- Roof of a shunter's electrical cabinet, in the open. Datum: its middle; x across, y along.
- End panels below, outer faces at y ±633 mm: M6 screws at x ±220, y ±613.
- Side panels: inner faces at x ±304 at the top, leaning outward by 2° from there down, with foam tape 15 mm high and 5 thick in between. Their lips lie on the roof, with M6 screws from above at x ±281, y ±480. They come off for service.
- Two 140 mm fans at y ±130, M4 screws 124.5 mm square; leads at x 45, y ±28.
- Air cowl over them: M6 at x ±122, y ±240.
- Lamps: M6 at x ±102, y ±575, lead between.
- Beacon at x -130, y 445: M6 60 mm apart across, lead at its middle.
- Aerial: M16 at x 230, y 450.
- Leads need 16 mm grommet holes.
- 30 a year.

One sheet of DC01, 1.9 mm thick, is laser-cut with every hole, folded and powder-coated. At 30 a year that needs no tooling.

The long edges are folded down 22 mm. The folds stiffen a 1,266 mm span and give the foam tape an upright face. They stand at x ±301, so the 5 mm tape is squeezed into 3.4 mm at its top and, as the side panels lean, 3.9 mm at its foot. Water that creeps under the side panels' lips then runs along the tape to the ends. The short edges stay flat, because they lie on the end panels.

The side panels' screws come from above and are undone at every service. Thin sheet holds no thread, so those four holes are 8.7 mm, for pressed-in M6 nuts. The other M6 holes are plain 6.6 mm. The fan openings are 132 mm, which leaves a rim for the fans' gaskets.

The model, in CadQuery:

```python
"""Cabinet roof."""

import cadquery as cq

T2 = 1.9
CLEAR = {3: 3.4, 4: 4.5, 5: 5.5, 6: 6.6, 8: 9, 10: 11, 12: 13.5, 16: 17.5}  # ISO 273 medium
CLINCH_HOLE = 8.7  # self-clinching nut M6
CABINET_HALF = 633
ROOF_HALF = 301
FOLD_R = 2
ROOF_SCREW_X = 220
PANEL_SCREW_Y = CABINET_HALF - 20
SIDE_SCREW_X, SIDE_SCREW_Y = 281, 480
COWL_SCREW = (122, 240)
FAN_Y = 130
FAN_W = 140
FAN_SCREWS = 124.5
FAN_LEAD = (45, 28)
ROOF_LEAD_D = 16
AERIAL_AT = (230, 450)  # behind the cowl, with a free view along the track
LAMP_Y, LAMP_SCREWS, BEACON_AT, BEACON_SCREWS = 575, 204, (-130, 445), 60
ROOF_LEADS = [BEACON_AT, *[at for s in (1, -1) for at in ((0, s * LAMP_Y), (FAN_LEAD[0], s * FAN_LEAD[1]))]]
BOTH = (1, -1)


def pan(width, length, lip):
    """A sheet on z = 0 with flanges folded down from its edges at +-x; all sizes are outside ones."""
    base = cq.Workplane("XY", origin=(0, 0, T2 - lip))
    inside = (
        base.box(width - 2 * T2, length, lip - T2, centered=(True, True, False))
        .edges("|Y and >Z").fillet(FOLD_R)
    )
    return (
        base.box(width, length, lip, centered=(True, True, False))
        .edges("|Y and >Z").fillet(FOLD_R + T2)
        .cut(inside)
    )


fans = [(0, s * FAN_Y) for s in BOTH]
fan_screws = [(sx * FAN_SCREWS / 2, y + sy * FAN_SCREWS / 2) for _, y in fans for sx in BOTH for sy in BOTH]
beacon_screws = [(BEACON_AT[0] + s * BEACON_SCREWS / 2, BEACON_AT[1]) for s in BOTH]

roof = (
    pan(2 * ROOF_HALF, 2 * CABINET_HALF, 22)
    .copyWorkplane(cq.Workplane("XY", origin=(0, 0, T2)))
    .rarray(2 * SIDE_SCREW_X, 2 * SIDE_SCREW_Y, 2, 2).hole(CLINCH_HOLE)
    .rarray(2 * ROOF_SCREW_X, 2 * PANEL_SCREW_Y, 2, 2).hole(CLEAR[6])
    .rarray(2 * COWL_SCREW[0], 2 * COWL_SCREW[1], 2, 2).hole(CLEAR[6])
    .rarray(LAMP_SCREWS, 2 * LAMP_Y, 2, 2).hole(CLEAR[6])
    .pushPoints(fans).hole(FAN_W - 8)
    .pushPoints(fan_screws).hole(CLEAR[4])
    .pushPoints(beacon_screws).hole(CLEAR[6])
    .pushPoints(ROOF_LEADS).hole(ROOF_LEAD_D)
    .pushPoints([AERIAL_AT]).hole(16.5)
)

result = roof
```
